Three of these pins hold a silicon wafer, 0.2 mm thick and 11 g, on edge against the inner face of a 2.3 mm graphite plate. The wafer's edge must rest 3.8 mm from the pin's axis and be kept from falling away from the plate. A robot brings it in within 0.25 mm either way across its thickness.

The pin sits in a 9 mm H6 hole. It is pushed in from the outer face on some plates, inner end first, and must come out again when worn. Nothing may stand proud of the outer face. On the inner side it may project up to 2 mm, because a live part of opposite pole faces it.

It sees plasma at 600 °C and hydrofluoric acid, and must expand with the plate. Yearly need: 36,000.

Graphite matches the plate's expansion, and at 36,000 a year the pin should come off a lathe in one chucking.

The base is 9.02 ± 0.005 mm. In an H6 hole the interference is 0.006 to 0.025 mm. At a modulus of 13 GPa the tightest fit gives 13,000 × 0.025 / (2 × 9) = 18 MPa of hoop tension, against 38 MPa. Both edges have 0.1 mm leads.

A 7.6 mm neck carries the wafer. It starts 0.15 mm below the plate's face and leaves a 0.35 mm slot. The cap's 40° slope widens this to 0.8 mm at the rim, so a 0.2 mm wafer can arrive 0.3 mm off either way.

The cap is 8.7 mm across and passes through the hole. It stands 1.55 mm above the plate. The back stops 0.4 mm below the outer face.

CAD program (CadQuery, mm):

```python
"""End pin. The origin is on the pin's axis, midway through the plate's thickness; z points to the inner side."""

from math import radians, tan
import cadquery as cq

PLATE_T = 2.3
PIN_HOLE = 9
PIN_D, PIN_BASE, PIN_LEAD = PIN_HOLE + 0.02, 2, 0.1  # lightly pressed, to a depth stop within 0.02
END_PIN_SUNK = 0.4
NECK_D, NECK_W = 7.6, 0.5  # leaves the wafer a slot of 0.35
CAP_D, CAP_T, CAP_SLOPE, CAP_EDGE = 8.7, 1.2, 40, 0.25
NECK_END = PIN_BASE / 2 + NECK_W
PIN_END = NECK_END + CAP_T
PIN_HEAD = [(PIN_D / 2, PIN_BASE / 2 - PIN_LEAD), (PIN_D / 2 - PIN_LEAD, PIN_BASE / 2),
            (NECK_D / 2, PIN_BASE / 2), (NECK_D / 2, NECK_END),
            (CAP_D / 2, NECK_END + (CAP_D - NECK_D) / 2 * tan(radians(CAP_SLOPE))),
            (CAP_D / 2, PIN_END - CAP_EDGE), (CAP_D / 2 - CAP_EDGE, PIN_END), (0, PIN_END)]
END_PIN_BACK = END_PIN_SUNK - PLATE_T / 2
back = [(0, END_PIN_BACK), (PIN_D / 2 - PIN_LEAD, END_PIN_BACK), (PIN_D / 2, END_PIN_BACK + PIN_LEAD)]

result = (
    cq.Workplane("XZ")
    .polyline(back + PIN_HEAD)
    .close()
    .revolve(360, (0, 0, 0), (0, 1, 0))
)
```
